A hard prosthetic hand lets a glass slip. This part is the gripping surface of its palm; 50 a year, in daily use with wet and greasy things of up to 2 kg.

Datum: wrist centre; X to the fingers, Y to the index side, Z out of the palm. It lies in a flat bed at Z 12.6 with corners at (9, -20), (22, -31), (40, -35), (78, -35), (86.5, 5), (86.5, 30), (34, 30) and (9, 6), rounded to radii of 4, 12, 20, 3, 20, 3, 1 and 1 mm in that order. The hand's skin, which it should continue, is at about Z 16 along the middle, rises to about Z 18 at the wrist end and falls to about Z 14 at the long sides.

The thumb's ball, 19 mm in radius, is centred at (23.7, 21.5, 24.8). The closed thumb sweeps 70 degrees over the area beside it and needs 1 mm of room. At the inlay's height the thumb's post fills about X 7.5 to 16, Y 7 to 22; X 2 to 18, Y 3 to 33 is kept free for it.

Grip on wet things calls for a soft face with edges in it, so this is a rubber inlay. It is pressed in a mould that parts on its flat back, the simplest tool for 50 a year, and the same flat gives a good bonding face.

It fills the bed up to the hand's skin, so it is a little over 3 mm thick in the middle, up to about 5.5 mm at the wrist end and about 1.5 mm at the long sides.

Beyond X 53, where objects press, six grooves run in arcs round the thumb's centre, 5 mm apart. They are 1.2 mm wide and only 0.7 mm deep, which leaves rubber under them even at the thin sides. Three creases, just as wide, run lengthwise over the heel of the palm.

The inlay is cut away round the thumb's ball and post. It also has a bay under the closed thumb, because the hollow for the thumb would leave the rubber there with a thin edge that peels.

CAD program (FreeCAD, mm):

```python
"""Palm face."""

import math
import FreeCAD as App
import Part
from FreeCAD import Vector


def toward(radius, angle):
    return radius * math.cos(math.radians(angle)), radius * math.sin(math.radians(angle))


HAND_RISE = 7  # degrees by which the palm is tilted from the wrist's axis, toward the grip
HEEL, HEEL_R = (20.5, 21.5, 27.5), 19  # the centre of the thumb's ball, measured along the wrist's axis, before that tilt; and its radius
THUMB_OPEN = 80
THUMB_TRAVEL = 60
SWING_IN, SWING_OUT = 15, 55
THUMB_ROOM = 1  # between the closed thumb and the palm
PALM = [(-4, -21, 21, -21.5, 19.5, 2.2, 0), (4, -26, 26, -23, 19, 2.4, 0), (12, -34.8, 31.5, -22.5, 17.5, 3, 0), (22, -40.7, 35.5, -21, 16.5, 3.6, -1),
        (40, -42, 37.5, -19, 16, 4.2, -1), (65, -42.3, 37.5, -18, 15.8, 4.6, -1), (82, -42, 37, -17, 15.5, 4.8, -1), (94, -41.8, 36.5, -14.5, 15, 4.8, -1)]
THUMB = [(0, -HEEL_R, HEEL_R, -HEEL_R, HEEL_R, 2, 0), (12, -18, 16, -14.5, 20, 2.3, 1.5), (28, -16.5, 12, -11.5, 21, 2.8, 3), (46, -15, 10.2, -11, 17.5, 3.2, 3),
         (62, -12, 9.5, -8.5, 13, 2.8, 2), (73, -10.5, 9.5, -10.5, 9.6, 2.6, 0), (83, -9, 9, -14.5, 3.5, 2.3, -5.5)]
FACE_Z = 12.6
FACE_OUTLINE = [(9, -20, 4), (22, -31, 12), (40, -35, 20), (78, -35, 3), (86.5, 5, 20), (86.5, 30, 3), (34, 30, 1), (9, 6, 1)]
FACE_BAY = ((32, 19), 14, (45, 28.5), 7.5)  # under the thumb, where the rubber would run out thin
RIB_RADII, RIB_FROM, RIB_W, RIB_DEPTH, RIB_Z = range(34, 64, 5), 53, 1.2, 0.7, 6
CREASES, CREASE_Z = [(20, 46, -25), (12, 42, -18), (12, 38, -11)], 14.6  # from, to, across


def section(x, y0, y1, z0, z1, n, mid):
    """The closed outline of one row."""
    points = []
    for k in range(32):
        c, s = toward(1, 270 + k * 360 / 32)
        r = (abs(c) ** n + abs(s) ** n) ** (-1 / n)
        points.append(Vector(x, (y0 + y1) / 2 + (y1 - y0) / 2 * r * c, mid + (z1 - mid if s > 0 else mid - z0) * r * s))
    curve = Part.BSplineCurve()
    curve.interpolate(Points=points, PeriodicFlag=True, Parameters=[float(k) for k in range(33)])
    return Part.Wire([curve.toShape()])


def even(rows, count):
    """Rows at even steps, on curves that pass through the given ones and never overshoot them."""
    steps = [math.hypot(b[0] - a[0], max(abs(v - u) for u, v in zip(a[1:5], b[1:5]))) for a, b in zip(rows, rows[1:])]
    rates = [[(v - u) / h for u, v in zip(a, b)] for a, b, h in zip(rows, rows[1:], steps)]
    slopes = [rates[0], *([2 * p * q / (p + q) if p * q > 0 else 0 for p, q in zip(a, b)] for a, b in zip(rates, rates[1:])), rates[-1]]
    out = []
    for i in range(count):
        s, k = i * sum(steps) / (count - 1), 0
        while k < len(steps) - 1 and s > steps[k]:
            s, k = s - steps[k], k + 1
        t, h = s / steps[k], steps[k]
        out.append([(1 + 2 * t) * (1 - t) ** 2 * a + t * (1 - t) ** 2 * h * p + t * t * (3 - 2 * t) * b + t * t * (t - 1) * h * q for a, b, p, q in zip(rows[k], rows[k + 1], slopes[k], slopes[k + 1])])
    return out


def body(rows, wall=0.0, count=14):
    """A smooth solid along X through rows, less a wall."""
    rows = [(x, y0 + wall, y1 - wall, z0 + wall, z1 - wall, n, mid) for x, y0, y1, z0, z1, n, mid in rows]
    return Part.makeLoft([section(*row) for row in even(rows, count)], True, False, False, 8)


def polygon(points):
    """A face through corners (u, v, radius)."""
    corners = [Vector(u, v, 0) for u, v, r in points]
    arcs = []
    for i, (u, v, r) in enumerate(points):
        corner = corners[i]
        back = (corners[i - 1] - corner).normalize()
        on = (corners[(i + 1) % len(corners)] - corner).normalize()
        half = back.getAngle(on) / 2
        inward = (back + on).normalize()
        reach = r / math.tan(half)
        arcs.append((corner + back * reach, corner + inward * (r / math.sin(half) - r), corner + on * reach))
    edges = []
    for arc, following in zip(arcs, arcs[1:] + arcs[:1]):
        edges.append(Part.Arc(*arc).toShape())
        edges.append(Part.LineSegment(arc[2], following[0]).toShape())
    return Part.Face(Part.Wire(edges))


def bar(a, ra, b, rb):
    """Two discs and the straight flanks between them."""
    a, b = Vector(a[0], a[1], 0), Vector(b[0], b[1], 0)
    angle, flank = math.degrees(math.atan2(b.y - a.y, b.x - a.x)), math.degrees(math.acos((ra - rb) / (b - a).Length))
    on_a, on_b = ([c + Vector(*toward(r, angle + k), 0) for k in turns] for c, r, turns in ((a, ra, (flank, 180, -flank)), (b, rb, (-flank, 0, flank))))
    return Part.Face(Part.Wire([Part.Arc(*on_a).toShape(), Part.LineSegment(on_a[2], on_b[0]).toShape(),
                                Part.Arc(*on_b).toShape(), Part.LineSegment(on_b[2], on_a[0]).toShape()]))


def prism(profile, z, height):
    """A profile drawn in XY, raised to z and extruded upward."""
    return profile.translated(Vector(0, 0, z)).extrude(Vector(0, 0, height))


CUFF_IN_HAND = App.Placement(Vector(0, 0, 0), App.Rotation(Vector(0, 1, 0), HAND_RISE))
HEEL_IN_HAND = CUFF_IN_HAND.multVec(Vector(*HEEL))


def palm_body(wall=0.0):
    return body(PALM, wall, count=16)


def thumb_hollow():
    """The room that the root of the closed thumb needs at the ends and in the middle of its swing."""
    root = body(THUMB[:4], -THUMB_ROOM, count=8)
    closed = App.Placement(Vector(0, 0, 0), App.Rotation(Vector(0, 1, 0), THUMB_TRAVEL - THUMB_OPEN))
    rooms = []
    for swing in (-SWING_IN, (SWING_OUT - SWING_IN) / 2, SWING_OUT):
        swung = App.Placement(Vector(*HEEL), App.Rotation(Vector(1, 0, 0), -swing))
        rooms.append(root.transformed((CUFF_IN_HAND * swung * closed).toMatrix()))
    return rooms


def palm_ribs():
    """The grooves between the grip's ribs: arcs round the thumb's heel, which run on over the palm's edge."""
    core = palm_body(RIB_DEPTH)
    centre = Vector(HEEL_IN_HAND.x, HEEL_IN_HAND.y, 0)
    grooves = []
    for radius in RIB_RADII:
        outer, inner = radius + RIB_W / 2, radius - RIB_W / 2
        a, b = (math.degrees(math.acos((RIB_FROM - centre.x) / r)) for r in (outer, inner))
        on_outer = [centre + Vector(*toward(outer, k), 0) for k in (-a, 0, a)]
        on_inner = [centre + Vector(*toward(inner, k), 0) for k in (b, 0, -b)]
        profile = Part.Face(Part.Wire([Part.Arc(*on_outer).toShape(), Part.LineSegment(on_outer[2], on_inner[0]).toShape(),
                                       Part.Arc(*on_inner).toShape(), Part.LineSegment(on_inner[2], on_outer[0]).toShape()]))
        grooves.append(prism(profile, RIB_Z, 20).cut(core))
    return grooves


heel = Vector(HEEL_IN_HAND.x, HEEL_IN_HAND.y, FACE_Z - 1)
blank = prism(polygon(FACE_OUTLINE), FACE_Z, 20)
blank = blank.cut(Part.makeCylinder(HEEL_R - 0.5, 22, heel))
blank = blank.cut(prism(bar(*FACE_BAY), FACE_Z - 1, 22))
blank = blank.cut(Part.makeBox(16, 30, 22, Vector(2, 3, FACE_Z - 1)))  # clears the thumb post
face = palm_body().common(blank)
for groove in palm_ribs():
    face = face.cut(groove)
for x0, x1, y in CREASES:
    face = face.cut(prism(bar((x0, y - 1), RIB_W / 2, (x1, y), RIB_W / 2), CREASE_Z, 10))
for room in thumb_hollow():
    face = face.cut(room)

result = face
Part.show(result)
```
